Datum: the plunger's axis, and its front face when held back.
- Job: tells an alarm switch that a plug has tripped or is missing.
- A 2.2 mm rod on the plug presses on the front face, 1.2 mm below the axis, and holds the plunger back. When the rod leaves, a spring must move the plunger forward 3.4 mm, up to a wall.
- Spring: 3 mm outside, 0.36 N/mm, 11 mm free, 3.6 mm solid. It stands on a wall 6.6 mm behind the datum face and should give 2 N.
- Switch button: above the axis, 0.4 mm behind the datum face, with a round nose of 0.9 mm radius, 2.4 mm wide. Held back, the plunger keeps it 4.0 mm above the axis; forward, it must let it down by 1.4 mm.
- Channel: 6.8 mm wide, 5.3 mm high. Its roof is open over the button.
- -40 to 80 °C, no grease, 40,000 a year.

Sliding dry in a plastic channel suits nylon, and the shape is a simple moulding.

The body is 6.5 × 5 mm, to run freely in its channel, and 5.4 mm long. That leaves just 1.2 mm behind it, less than the spring's solid length. So the spring sits in a pocket, 3.3 mm wide and 4.2 mm deep. It then has 5.4 mm, and pushes with (11 - 5.4) × 0.36 = 2 N. After 3.4 mm of travel 0.8 N is left.

A cam on top works the switch. Its flat is 4.0 mm above the axis and 1.2 mm long, so the button rests on it safely while the plug is sound. Behind the flat it falls at 35° to the body's top, 2.5 mm above the axis. With the plunger forward, the button stands over this low part and comes down its full 1.4 mm.

The cam is 2.4 mm wide, like the button, and passes through the open part of the channel's roof.

The part in build123d (millimetres):

```python
"""Plunger."""

from math import radians, tan
from build123d import *

RIB = 1.2
DRAFT = 0.5
PLAY = 0.15
FLOOR = (57.4, 59.5)                                  # wall behind the plug
BOARD_Z = 64.3
SWITCH = (5.8, 12.8, 6.5)
BUTTON_OUT = 0.3
PLUNGER_L, PLUNGER_W, PLUNGER_H, PLUNGER_Z, PLUNGER_STROKE = 5.4, 6.5, 5, 51, 3.4
CAM_FLAT, CAM_RAMP = 1.2, 35
SIGNAL_X = 47.4                                       # wall behind the plunger
PLUNGER_X = FLOOR[0] - PLUNGER_STROKE
BUTTON_Z = BOARD_Z - SWITCH[2] - BUTTON_OUT
PLUNGER_SPRING = (0.3, 3, 10, 11, PLUNGER_X - RIB - SIGNAL_X)
PLUNGER_SPRING_Z = PLUNGER_Z + PLUNGER_H / 2


def extrude_drafted(part, amount, angle=DRAFT, both=False, mode=Mode.ADD):
    """Extrudes the part's pending sketch with draft: it narrows away from the sketch."""
    plane = part.pending_face_planes[0]
    neutral = Plane(plane.origin, z_dir=plane.z_dir * amount)
    solids = [prism.draft(prism.faces().sort_by(Axis(neutral.origin, neutral.z_dir))[1:-1], neutral, angle)
              for prism in extrude(amount=amount, mode=Mode.PRIVATE).solids()]
    add(solids + [solid.mirror(neutral) for solid in solids if both], mode=mode)


cam = BUTTON_Z - PLUNGER_SPRING_Z
with BuildPart() as plunger:
    with BuildSketch(Plane.YZ):
        Rectangle(PLUNGER_W, PLUNGER_H)
    extrude_drafted(plunger, -PLUNGER_L)
    with BuildSketch(Plane.XZ):
        Polygon((0, 2), (0, cam), (-CAM_FLAT, cam), (-CAM_FLAT - (cam - 2) / tan(radians(CAM_RAMP)), 2))
    extrude(amount=RIB, both=True)
    with BuildSketch(Plane.YZ.offset(-PLUNGER_L)):
        Circle(PLUNGER_SPRING[1] / 2 + PLAY)
    extrude_drafted(plunger, PLUNGER_L - RIB, mode=Mode.SUBTRACT)

result = plunger.part
```
